A micro quadcopter receives its commands at 2.4 GHz through an antenna on its control board. Design that antenna.

Datum: the feed hole, at the board's underside; z up, the aircraft's nose toward -y.

- The board is 0.8 mm thick. The feed is a plated 0.6 mm hole at the datum. An identical hole at x -10 mm has a land connected to nothing.
- The board's front edge is 1.5 mm ahead of the holes. Free room runs from 1 mm behind the holes to 10.5 mm ahead of them, down to 5 mm below the datum, and from x -13 to x 3 mm. Past the board's edge it starts 1 mm below the datum.
- The rotors shake the board at up to 25,000 rpm (417 Hz); the antenna must not resonate in that range.
- Indoor use, with frequent bumps.
- 100,000 a year, at the lowest cost that works.

A quarter wave at 2.44 GHz is 300 / 2.44 / 4 = 31 mm, too long to run straight ahead in 10.5 mm of room. I fold it into a flat loop: 2.5 mm down, 9.3 mm forward, 10 mm across, then back and up into the second hole. Less what four bends of 1.5 mm radius cut off, that makes 31 mm below the board.

Plain 0.4 mm copper wire solders directly and passes the 0.6 mm holes easily. It is bent from the reel and cut, with no tool of its own.

The second hole is there to steady the tip. Left free, a straight 31 mm wire of this thickness would vibrate at about 210 Hz, well inside the rotors' range. Soldered at both ends, the loop's first mode is estimated at 1,060 Hz, to be confirmed on a shaker. The unconnected land leaves the tip electrically open.

Each end rises 1.4 mm, through the board and 0.6 mm beyond, for soldering and clipping.

CAD program (OpenSCAD, mm):

```openscad
// Antenna.

$fn = 96;
eps = 0.01;

ANTENNA_HOLES = [[5, -13.5], [-5, -13.5]];
TAIL = 1.4;
// a quarter wave at 2.4 GHz: down, forward, across, back and up
ANTENNA_D = 0.4;
ANTENNA_L = 31;
ANTENNA_BEND = 1.5;
ANTENNA_DROP = 2.5;

// Its origin is where it leaves the underside of the board, at its feed.
across = ANTENNA_HOLES[1][0] - ANTENNA_HOLES[0][0];
forward = round((ANTENNA_L - abs(across) - 2 * ANTENNA_DROP + 4 * ANTENNA_BEND * (2 - PI / 2)) / 2 * 10) / 10;

module bend() {
    rotate_extrude(angle = 90)
        translate([ANTENNA_BEND, 0])
            circle(d = ANTENNA_D);
}

// One end of the wire: down from the board, forward, and the turn across.
module leg() {
    translate([0, 0, ANTENNA_BEND - ANTENNA_DROP - eps])
        cylinder(d = ANTENNA_D, h = TAIL + ANTENNA_DROP - ANTENNA_BEND + eps);
    translate([0, -ANTENNA_BEND, ANTENNA_BEND - ANTENNA_DROP])
        rotate([0, 90, 0])
            bend();
    translate([0, -ANTENNA_BEND + eps, -ANTENNA_DROP])
        rotate([90, 0, 0])
            cylinder(d = ANTENNA_D, h = forward - 2 * ANTENNA_BEND + 2 * eps);
    translate([-ANTENNA_BEND, ANTENNA_BEND - forward, -ANTENNA_DROP])
        rotate([0, 0, -90])
            bend();
}

module wire() {
    leg();
    translate([across, 0, 0])
        mirror([1, 0, 0])
            leg();
    translate([across / 2, -forward, -ANTENNA_DROP])
        rotate([0, 90, 0])
            cylinder(d = ANTENNA_D, h = abs(across) - 2 * ANTENNA_BEND + 2 * eps, center = true);
}

union() {
    wire();
}
```
